We need the wheel body for a small floor robot; it carries a rubber tyre and is driven by a steel shaft.
- Datum: shaft axis, with x = 0 at the shoulder where the shaft's hexagon starts and x positive outward.
- Shaft: hexagon 5 mm across flats from x = 0 to 6, with an M3 thread in its end.
- Fixed bearing boss round the shaft: 14 mm across, up to x = -0.5; an 18 mm step ends at x = -6.3. The bush in the boss, 10 mm across, stands out to x = -0.3.
- Tyre: 60 mm outside, 48.4 mm bore, 14.8 mm wide, middle at x = 4.3. It is stretched on by hand and must not creep sideways.
- Wheel arch: radius 32.5 mm, from x = -6.6 to 15.8 at its mouth; its draft brings both ends 0.5 mm closer at the top.
- Load: 43 N radial when someone leans on the robot; torque 0.1 N m, peak 0.3 N m.
- Indoor floors, dust and some damp.
- Two per robot, 120,000 a year.

The tyre's middle lies over the hexagon, and the bearing boss stands inside the wheel's width. The wheel is therefore a cup, open inward, with its disc on the outer face. The bush then sits close to the load.

It is moulded in ABS. The rim is 50 mm across, which stretches the tyre by 1.6 mm. Flanges of 53 mm on both sides keep the tyre from creeping, and two mould slides form the bed between them.

- Rim and disc are about 1.8 to 2 mm thick. Six 1.2 mm spokes tie hub, disc and rim together.
- The hub's hexagon is 5.2 mm across flats and 6.1 mm deep, with a chamfered mouth. About 2.4 mm of wall remains at its corners.
- A 2 mm web takes an M3 screw, whose head is sunk from outside, clear of the arch.
- The whole is 18 mm wide, from x = -4.7 to 13.3, which leaves 2.5 mm to the arch outside and 1.9 mm inside at the arch's mouth, and 2.0 and 1.4 mm at the wheel's top.

The part in build123d (millimetres):

```python
"""Wheel, about the z axis, which points outward. z = 0 is its inner face, at the brief's x = -4.7."""

import math
from build123d import *

DRAFT = 1
FINE_DRAFT = 0.6
PLAY, LEAD_IN = 0.2, 0.4  # between moulded pieces that run on each other; chamfers that guide a piece in
HUB_SCREW = (3, 8, 5.6, 2.4)
PLATE_T = 2  # the gearbox's end wall
GEAR_W = 5
BUSH_L = 10
SHAFT_HEAD_H = 3
SHAFT_HEX_AF = 5
SHAFT_HEX_L = 6
JOURNAL_L = BUSH_L + 0.5
HEX_PLAY = 0.1
HUB_BOSS_D = 10
HUB_WEB = 2
HUB_SINK_D = 6.6
WHEEL_W = 18
RIM_D = 50
RIM_WALL = 1.8
FLANGE_D = 53
FLANGE_T = 1.5
TYRE_Z = FLANGE_T + 0.1  # the tyre lies between two flanges
TYRE_W = WHEEL_W - 2 * TYRE_Z
MOTOR_PLATE_H = 5.4
CARRIER_T = 2
STAGE_Z = [MOTOR_PLATE_H + PLAY + k * (GEAR_W + CARRIER_T + 2 * PLAY) for k in (0, 1)]
CARRIER_Z = [z + GEAR_W + PLAY for z in STAGE_Z]
NECK_Z = CARRIER_Z[1] + CARRIER_T + SHAFT_HEAD_H  # under the shaft's head
GEARBOX_L = NECK_Z + PLAY + PLATE_T
WHEEL_Z = GEARBOX_L + 3.6
WHEEL_HUB_Z = NECK_Z + JOURNAL_L - WHEEL_Z
UP = (Align.CENTER, Align.CENTER, Align.MIN)
CENTRE = [(0, 0)]


def tan(degrees):
    return math.tan(math.radians(degrees))


def level(z):
    return Plane.XY.offset(z)


def clearance(screw):
    return screw[0] + 0.3


def post(d, z0, z1, places=CENTRE, draft=FINE_DRAFT, mode=Mode.ADD):
    """Round posts, d across at z0, that narrow toward z1."""
    height = abs(z1 - z0)
    with Locations(*[Location((x, y, z0), (0 if z1 > z0 else 180, 0, 0)) for x, y in places]):
        if draft:
            Cone(d / 2, d / 2 - height * tan(draft), height, align=UP, mode=mode)
        else:
            Cylinder(d / 2, height, align=UP, mode=mode)


def bore(d, z0, z1, places=CENTRE, draft=0):
    post(d, z0, z1, places, draft, Mode.SUBTRACT)


def lead_in(d, mouth, way, places=CENTRE, size=LEAD_IN):
    """Chamfers the mouths of holes that run up (way 1) or down (way -1) from there."""
    bore(d + 2 * size, mouth, mouth + way * (size + 0.05), places, 45)


def drafted(height, draft=DRAFT, mode=Mode.ADD, sketch=None):
    """Extrudes a level sketch up or down, narrowing by the draft."""
    way, solids = math.copysign(1, height), []
    for solid in extrude(sketch, abs(height), dir=(0, 0, way), mode=Mode.PRIVATE).solids():
        box = solid.bounding_box()
        walls = [face for face in solid.faces() if abs(face.normal_at().Z) < 0.5]
        solids.append(solid.draft(walls, Plane((0, 0, box.min.Z if way > 0 else box.max.Z), z_dir=(0, 0, way)), draft) if draft else solid)
    add(solids, mode=mode)


def block(size, z0, z1, places=CENTRE, corner=0, draft=FINE_DRAFT, mode=Mode.ADD, grow=0):
    """Rectangular pads or pockets, of that size at z0, that narrow toward z1. Places are points or Locations."""
    with BuildSketch(level(z0)) as plan:
        with Locations(*places):
            if corner:
                RectangleRounded(size[0] + 2 * grow, size[1] + 2 * grow, corner + grow)
            else:
                Rectangle(size[0] + 2 * grow, size[1] + 2 * grow)
    drafted(z1 - z0, draft, mode, plan.sketch)


def inside_corners(part):
    """The edges at which two faces meet in a sharp inside corner."""
    normals, corners = {}, ShapeList()
    for face in part.faces():
        for edge in face.edges():
            normal = face.normal_at(edge @ 0.5)
            if edge in normals and normal.cross(normals[edge]).dot(edge % 0.5) < -0.3:
                corners.append(edge)
            normals[edge] = normal
    return corners


def hexagon(across, z0, z1, mode=Mode.ADD, draft=0):
    with BuildSketch(level(z0)) as plan:
        RegularPolygon(across / 2, 6, major_radius=False)
    drafted(z1 - z0, draft, mode, plan.sketch)


def shaft_socket(mouth, floor, outside):
    """A hub's hexagon for the output shaft, and the sunk seat of its screw."""
    web = floor + math.copysign(HUB_WEB, floor - mouth)
    hexagon(SHAFT_HEX_AF + 2 * HEX_PLAY, mouth, floor, Mode.SUBTRACT, FINE_DRAFT)
    lead_in(SHAFT_HEX_AF + 2 * HEX_PLAY, mouth, math.copysign(1, floor - mouth), size=0.6)
    bore(clearance(HUB_SCREW), floor, web)
    bore(HUB_SINK_D, outside, web, draft=DRAFT)


mouth = WHEEL_HUB_Z
with BuildPart() as wheel:
    with BuildSketch(Plane.XZ):
        rim, edge = RIM_D / 2, FLANGE_D / 2
        Polygon((0, 0), (edge - 0.7, 0), (edge, 0.7), (edge, FLANGE_T), (rim, TYRE_Z), (rim, TYRE_Z + TYRE_W),
                (edge, WHEEL_W - FLANGE_T), (edge, WHEEL_W), (0, WHEEL_W), align=None)
    revolve(axis=Axis.Z)
    fillet(wheel.edges().sort_by(Axis.Z)[-1], 0.8)
    bore(RIM_D - 2 * RIM_WALL - 0.2, 0, WHEEL_W - RIM_WALL, draft=FINE_DRAFT)
    post(HUB_BOSS_D + 1, WHEEL_W - RIM_WALL, mouth - 0.1)
    block((RIM_D - RIM_WALL, 1.2), WHEEL_W - RIM_WALL, mouth + 3, [Rot(0, 0, turn) for turn in (0, 60, 120)])  # spokes
    fillet(inside_corners(wheel.part).filter_by(lambda edge: math.hypot(*tuple(edge @ 0.5)[:2]) < rim - 1), RIM_WALL / 2)
    shaft_socket(mouth - 0.1, mouth + SHAFT_HEX_L, WHEEL_W)

result = wheel.part
```
